Forms both sides and the back of a robot's lower cargo space, which is wiped daily. Datum: robot's centre, height from the compartment's floor; y rear; mm.

- Space inside: at least 312 wide and 360 deep from y = -205, under a shelf at 390.
- Uprights outside it, from x = ±161: M4 threads at y = -170 and 130, heights 70 and 320.
- Light-curtain bars on the outside: M3 threads at y = -197, heights 70 and 248. Their lenses stand ahead of y = -205.
- Outer side skins hook on from outside by two screw heads a side, 6.7 mm across with 3.5 mm shanks. Hooked, they sit at y = 10 and 90, height 90; they enter 8 mm further back.
- Motor plates stand behind, from y = 170.
- A person may push a skin with 40 N.
- 300 a year.

A wiped compartment should have no seams, so sides and back are one sheet with two bends. I use 3 mm ABS, cut flat on a router with all its holes and then bent hot over a form. A laser would melt the edges, and ABS gives off hydrogen cyanide as it burns. Forming a box this deep from a sheet would need a large tool and would thin the corners.

The inside is 316 mm wide and 363 mm deep. Both corners have an inside radius of 12 mm, which a cloth reaches. The back ends at y = 161, 9 mm clear of the motor plates.

In each side, four 4.5 mm holes meet the uprights and two 3.4 mm holes the light curtain. Two keyholes take the skin: a 7.5 mm eye lets the screw's head in, and a 3.8 mm slot holds it after an 8 mm slide forward.

The sheet begins 4 mm above the floor and ends 1 mm below the shelf, so it isn't squeezed between them.

CAD program (CadQuery, mm):

```python
"""Lower liner."""

import cadquery as cq

WALL = 3  # formed and hot-bent ABS
PLATE = 3.04
CLEAR = {2: 2.4, 3: 3.4, 4: 4.5, 5: 5.5, 6: 6.6, 8: 9}  # ISO 273 medium clearance holes
ENDS = (-1, 1)  # front, rear
CASTER_HIGH = 100
LEDGE_TOP = CASTER_HIGH + PLATE
SPACER_LONG = 125
DECK_Z = LEDGE_TOP + SPACER_LONG
DECK_TOP = DECK_Z + PLATE
POST_LONG = 76
CAB_HALF = 215
FLOOR_Z = DECK_TOP + POST_LONG
FLOOR_TOP = FLOOR_Z + PLATE
LEVEL_HIGH = (390, 316)
SHELF_Z = FLOOR_TOP + LEVEL_HIGH[0]
SHELF_TOP = SHELF_Z + PLATE
LEVEL_Z = (FLOOR_TOP, SHELF_TOP)
LINER_HALF, LINER_FRONT, LINER_BACK, LINER_R = 161, -205, 161, 12  # outside faces, and the bends' inside radius
LINER_LIFT, LINER_SCREW = 4, 70
UPRIGHT_Y = ((-170, 130), (-156, 108))  # for each level
SKIN_PILLARS = (((10, 400), (90, 400)), ((-120, 930), (70, 930)))  # y, z for each level
KEYHOLE = (3.8, 7.5)
KEYHOLE_SLIDE = 8
CURTAIN = (10, 24, 310)
CURTAIN_Z, CURTAIN_SCREW_Y, CURTAIN_HOLES = LINER_LIFT + CURTAIN[2] / 2, -197, 178


def moved(spots, x, y):
    return [(x + u, y + v) for u, v in spots]


def liner_screw_heights(level):
    return LINER_SCREW, LEVEL_HIGH[level] - LINER_SCREW


def liner_screws(level):
    return [(y, z) for y in UPRIGHT_Y[level] for z in liner_screw_heights(level)]


def curtain_screws():
    return [(CURTAIN_SCREW_Y, CURTAIN_Z + way * CURTAIN_HOLES / 2) for way in ENDS]


def block(half, back, radius, high):
    """A block from the liner's front edge, with its two rear corners rounded."""
    return (
        cq.Workplane("XY", origin=(-half, LINER_FRONT, LINER_LIFT))
        .rect(2 * half, back - LINER_FRONT, centered=False)
        .extrude(high)
        .edges("|Z and >Y")
        .fillet(radius)
    )


level = 0

slot, eye = KEYHOLE
high = LEVEL_HIGH[level] - LINER_LIFT - 1
pillars = moved(SKIN_PILLARS[level], 0, -LEVEL_Z[level])

walls = block(LINER_HALF, LINER_BACK, LINER_R + WALL, high).cut(
    block(LINER_HALF - WALL, LINER_BACK - WALL, LINER_R, high)
)

for diameter, spots in ((CLEAR[4], liner_screws(level)), (CLEAR[3], curtain_screws())):
    walls = walls.cut(cq.Workplane("YZ").pushPoints(spots).circle(diameter / 2).extrude(CAB_HALF, both=True))

# keyholes for the side skins
keyholes = (
    cq.Workplane("YZ")
    .pushPoints(moved(pillars, KEYHOLE_SLIDE / 2, 0))
    .slot2D(KEYHOLE_SLIDE + slot, slot)
    .extrude(CAB_HALF, both=True)
)
eyes = (
    cq.Workplane("YZ")
    .pushPoints(moved(pillars, KEYHOLE_SLIDE, 0))
    .circle(eye / 2)
    .extrude(CAB_HALF, both=True)
)

result = walls.cut(keyholes).cut(eyes)
```
